The front left corner of a laboratory robot's base needs a piece that closes the gap between two sheet skirts and takes knocks from hands and trolleys. With x to the right from the machine's middle, y to the rear and z up from the bench, the front skirt ends at x -267.7 with its face at y -239, the left skirt starts at y -212.5 with its face at x -319, and both hang down to z 20; the deck lies from z 95 to 105, is notched here back to x -295.5 and y -210.5, and has M4 threads 6.5 mm deep in its underside at (-277, -230) and (-288, -221). The piece is wiped with disinfectant, carries a small glued bumper on its left side at y -226, z 58, and is needed 250 times a year.

At 250 a year a mould would not pay for a piece this small, so it is printed in PA12 powder and painted.

It is a shell, open below and toward both skirts, so a driver reaches the two screws from underneath. Its 3 mm roof lies against the deck; an M4 x 8 screw then holds 5 mm deep in the 6.5 mm thread. The outer faces lean in by 1.5 mm toward the foot while the inside stays upright, so the side walls grow from 3 mm at the foot to 4.5 mm at the roof.

A solid lug rises through the deck's notch, 0.5 mm clear of its side edge, and stands 1 mm above the deck. The vertical outer corner has a radius of 7 mm at the top, and the lug's upper edges have 1.5 mm, so a hand meets no sharp edge at either. The upright rear edge, at x -319.5 and y -213, stands 3 mm outside the deck's side at x -316.5, where a hand can run against it, so it has a radius of 2 mm. With only 1 mm, the 1.5 mm round of the upper edges could not follow it. The radius runs down to the foot, for on the lug alone it would leave a sharp ledge at the deck's underside.

The part in CadQuery (millimetres):

```python
"""Left corner."""

import cadquery as cq

FRONT = -240
BASE_HALF, BASE_LOW = 319, 20
DECK_TOP = 105
DECK_UNDER = 95
CORNER_X, CORNER_Y, CORNER_LUG, CORNER_LEAN = 268, -213, 296, 1.5
CLEARANCE = {2: 2.4, 2.5: 2.9, 2.9: 3.4, 3: 3.4, 4: 4.5, 5: 5.5, 6: 6.6}
CORNER_SCREWS = [(277, -230), (288, -221)]


def plan(work, inset, start=CORNER_X):
    """Draws the corner's outline from x = start, with its two upright edges rounded."""
    side, front, radius = BASE_HALF + 0.5 - inset, FRONT - 0.5 + inset, 7 - inset
    rear = 2  # radius of the upright rear edge, more than the lug's upper edges have
    return (
        work.moveTo(start, front)
        .lineTo(side - radius, front)
        .tangentArcPoint((side, front + radius), relative=False)
        .lineTo(side, CORNER_Y - rear)
        .tangentArcPoint((side - rear, CORNER_Y), relative=False)
        .lineTo(start, CORNER_Y)
        .close()
    )


def make_right_corner():
    lean, wall = CORNER_LEAN, 3
    low = plan(cq.Workplane("XY", origin=(0, 0, BASE_LOW)), lean)
    corner = plan(low.workplane(offset=DECK_UNDER - BASE_LOW), 0).loft(combine=True)

    lug = plan(cq.Workplane("XY", origin=(0, 0, DECK_UNDER)), 0, CORNER_LUG).extrude(DECK_TOP + 1 - DECK_UNDER)
    corner = corner.union(lug).faces(">Z").edges().fillet(1.5)

    inset, open_ = wall + lean, 1
    x0, x1 = CORNER_X - open_, BASE_HALF + 0.5 - inset
    y0, y1 = FRONT - 0.5 + inset, CORNER_Y + open_
    hollow = (
        cq.Workplane("XY", origin=(x0, y0, BASE_LOW))
        .box(x1 - x0, y1 - y0, DECK_UNDER - wall - BASE_LOW, centered=False)
        .edges("|Z and >X and <Y")
        .fillet(7 - inset)
    )
    screw_holes = (
        cq.Workplane("XY", origin=(0, 0, DECK_UNDER - wall))
        .pushPoints(CORNER_SCREWS)
        .circle(CLEARANCE[4] / 2)
        .extrude(wall)
    )
    return corner.cut(hollow).cut(screw_holes)


part = make_right_corner()

result = part.mirror("YZ")
```
